**Background:** The lower end plate of a vacuum capacitor has a port through which its 0.1 litre interior is emptied. This part then closes the port for good.

**Requirements**

- The port is 12 mm across and 6.8 mm long. It opens in the floor of a round recess, 30 mm across and 3.5 mm deep, centred in the terminal face.
- RF straps bolt to the terminal face, so nothing may stand out of the recess.
- Emptying and closing take place in one vacuum furnace run near 800 °C, with the port facing up. Nobody can reach it during the run, and there is no exhaust tube or pumping bench.
- The end plate is oxygen-free copper.
- In service there is vacuum below 1e-6 mbar inside and one atmosphere outside, with the surface at up to 125 °C.
- 2,000 are needed a year.

The port must stay open while the furnace pumps, then shut untouched. I lay the cap on a waved ring of silver-copper filler, which holds it 1 mm off the recess floor. When the ring melts, the cap sinks and is brazed over a land 5 mm wide.

A blade 11.95 mm wide, 4 mm thick and 3 mm long centres it. With the cap raised, the blade still reaches 2 mm into the port and leaves about 66 mm² open beside it. A full plug of that diameter would leave a slit of under 1 mm². The blade's round foot is only 0.2 mm high, so it too stands clear of the port until the cap sinks.

Flange and crown are 1.5 mm thick each, which keeps the cap 0.5 mm below the terminal face. Oxygen-free copper suits the vacuum and shrinks with the plate. The cap is turned from bar, and the blade's sides are milled.

CAD program (OpenSCAD, mm):

```openscad
// Seal cap. In the furnace it stands 1 off its seat on a waved ring of filler; the vessel empties past its blade until that melts.
// z = 0 is the face that is brazed to the recess floor. Drawn blade up; in the furnace the blade points down into the port.

$fn = 96;

BRAZE = 0.05;  // play of a brazed seat, off the spigot
EDGE = 0.3;
CAP_D = 22;
CAP_T = 1.5;
CROWN_D = 17;
CROWN_H = 1.5;
PORT_D = 12;  // pump-out hole, and the blade that centres the cap in it
BLADE_L = 3;
BLADE_T = 4;
BLADE_FOOT = 0.2;

// Crown, cap and spigot in one turned piece, its rims chamfered.
module turned() {
    spigot_r = (PORT_D - BRAZE) / 2;
    bottom = -CAP_T - CROWN_H;
    rotate_extrude()
        polygon([
            [0, bottom],
            [CROWN_D / 2 - EDGE, bottom],
            [CROWN_D / 2, bottom + EDGE],
            [CROWN_D / 2, -CAP_T],
            [CAP_D / 2 - EDGE, -CAP_T],
            [CAP_D / 2, -CAP_T + EDGE],
            [CAP_D / 2, 0],
            [spigot_r, 0],
            [spigot_r, BLADE_L - EDGE],
            [spigot_r - EDGE, BLADE_L],
            [0, BLADE_L]
        ]);
}

difference() {
    turned();
    // The spigot is cut away on both sides of the blade, down to its foot.
    for (side = [-1, 1])
        translate([0, side * (BLADE_T + PORT_D) / 2, BLADE_FOOT + BLADE_L / 2])
            cube([PORT_D, PORT_D, BLADE_L], center = true);
}
```
